A compass for small boats is lit from above by a lamp board that this cover holds on top of its clear dome, a ball of 27.5 mm radius whose centre is the datum. The dome has a central stud, 3 mm across and 5 mm high; the board is 19.5 mm across and 0.8 thick, with a 5.3 mm central hole and a 1.7 mm hole 5.5 mm to starboard, lies with its lower face 28.8 mm up, and has its lamp underneath, 8.2 mm aft of the axis. Two 1.5 mm leads run down the forward side of the dome to a ring, where a 2.2 mm screw enters 33.2 mm forward and 4.5 mm up; the helmsman, 1 m aft and 0.4 m above, must see the scale but not the lamp, the top may stand 38 mm up at most, and 30,000 a year will live in full sun and salt.

Full sun points to ASA, which weathers well unpainted, injection moulded with a 1.6 mm wall. The cap is a rounded cone, 34 mm across at its base and 34.5 mm high over the datum. Its edge comes down about 6.5 mm below the lamp, which hides the lamp from the helmsman and still leaves the near side of the dome open.

Inside, a tube fits over the dome's stud and centres the cap. The tube passes through the board's hole and has a shoulder on which the board rests, and a 1.5 mm peg in the second hole keeps the lamp on the helmsman's side. Turned over, the cap is its own cup for potting the board.

An arm 7 mm wide follows the dome down its forward side. Its channel, 3.6 × 1.7 mm, takes both leads side by side and is open toward the dome, so it needs no slide. The arm ends in a 2 mm foot with a clearance hole for the one screw.

CAD program (FreeCAD, mm):

```python
"""Light cap. The datum, the dome's centre, lies at z = 30 here; +y is forward and +x starboard."""

from math import sqrt, tan, radians

import FreeCAD as App
import Part
from FreeCAD import Vector

WALL = 2
DRAFT = 1
LEAD_D = 1.5
CLEAR_D = 2.6
BOSS_D = 4.4
DOME_R, DOME_Z = 27.5, 30
STUD_D = 3
SOCKET_D = 5.1
CAP_R, CAP_ROUND, CAP_FLAT_D, CAP_TOP, CAP_WALL = 17, 20.5, 10.5, 64.5, 1.6
BLISTER_R, BLISTER_AT, BLISTER_Z, BLISTER_ANGLE = 2.5, 10.3, 58.5, 25
ARM_W, ARM_T, ARM_END, ARM_SCREW_Y = 7, 3.2, 34.5, 33.2  # covers the leads and is screwed to the bezel
BOARD_T = 0.8
BOARD_Z = 58.8
PEG_X = 5.5
PEG_D = 1.5
CHANNEL = 2 * LEAD_D + 0.6, LEAD_D + 0.2  # for the leads, under the cap's arm
CAP_Z = DOME_Z + sqrt(DOME_R**2 - CAP_R**2)


def cap_body(inset):
    """The cap's rounded cone, so far inside its outer face."""
    top = Vector(CAP_FLAT_D / 2 - inset / 4, 0, CAP_TOP - max(inset, 0.15))
    base = Vector(CAP_R - inset, 0, CAP_Z - inset / 4)
    radius = CAP_ROUND - inset
    chord = base - top
    sag = radius - sqrt(radius**2 - (chord.Length / 2) ** 2)
    outward = Vector(-chord.z, 0, chord.x).normalize()
    middle = (top + base) * 0.5 + outward * sag
    arc = Part.Arc(top, middle, base).toShape()
    lines = Part.makePolygon([base, Vector(0, 0, base.z), Vector(0, 0, top.z), top])
    return Part.Face(Part.Wire([arc, lines])).revolve(Vector(0, 0, 0), Vector(0, 0, 1), 360)


def arm(width, height, reach):
    """A strip that lies on the forward side of the dome, from its equator up by reach degrees."""
    low, high = DOME_R - 1, DOME_R + height
    half = (width + 0.3) / 2
    half_top = half - (height + 1) / tan(radians(82))
    corners = [(-half, low), (half, low), (half_top, high), (-half_top, high), (-half, low)]
    profile = Part.makePolygon([Vector(x, y, DOME_Z) for x, y in corners])
    return Part.Face(profile).revolve(Vector(0, 0, DOME_Z), Vector(1, 0, 0), reach)


def cap_room():
    socket_z = DOME_Z + DOME_R + 0.05
    shoulder = Part.makeCone(SOCKET_D / 2 + 0.5, SOCKET_D / 2 + 0.6, 5, Vector(0, 0, BOARD_Z + BOARD_T))
    socket = Part.makeCylinder(SOCKET_D / 2, 3, Vector(0, 0, socket_z))
    bore = Part.makeCone(STUD_D / 2 + 0.06, STUD_D / 2, CAP_TOP - CAP_WALL - socket_z, Vector(0, 0, socket_z))
    peg = Part.makeCone(PEG_D / 2, PEG_D / 2 + 0.06, 5, Vector(PEG_X, 0, BOARD_Z))
    return (
        cap_body(CAP_WALL)
        .fuse(arm(*CHANNEL, 68))
        .fuse(Part.makeSphere(DOME_R, Vector(0, 0, DOME_Z)))
        .cut(shoulder)  # shoulder for the board
        .cut(socket)  # socket for the dome's stud; it stands clear of the potting
        .fuse(bore)
        .cut(peg)  # keys the board
    )


flat = Part.makeCylinder(CAP_FLAT_D / 2 - 0.05, 1, Vector(0, 0, CAP_TOP - 1))
# turned so that the sphere's seam lies inside the cap
blister = Part.makeSphere(BLISTER_R, Vector(-BLISTER_AT, 0, BLISTER_Z)).rotated(
    Vector(0, 0, 0), Vector(0, 0, 1), BLISTER_ANGLE + 180
)

narrowing = WALL * tan(radians(DRAFT))
screw_at = Vector(0, ARM_SCREW_Y, ARM_END)
screw_hole = Part.makeCone(CLEAR_D / 2, CLEAR_D / 2 + narrowing, WALL, screw_at)

# the arm's foot: a round end, and a straight part that runs back into the arm
foot_r = (BOSS_D + 1) / 2
foot_top_r = foot_r - narrowing
foot_end = Part.makeCone(foot_r, foot_top_r, WALL, screw_at, Vector(0, 0, 1), 180)
foot_section = Part.makePolygon([
    screw_at + Vector(-foot_r, 0, 0),
    screw_at + Vector(foot_r, 0, 0),
    screw_at + Vector(foot_top_r, 0, WALL),
    screw_at + Vector(-foot_top_r, 0, WALL),
    screw_at + Vector(-foot_r, 0, 0),
])
foot = Part.Face(foot_section).extrude(Vector(0, -6, 0)).fuse(foot_end).removeSplitter().cut(screw_hole)

cap = (
    cap_body(0)
    .fuse(arm(ARM_W, ARM_T, 63))
    .fuse(flat)
    .fuse(blister)
    .fuse(foot)
    .removeSplitter()
    .cut(cap_room())
    .cut(Part.makeBox(100, 100, ARM_END, Vector(-50, -50, 0)))
    .removeSplitter()
)

result = cap
Part.show(result)
```
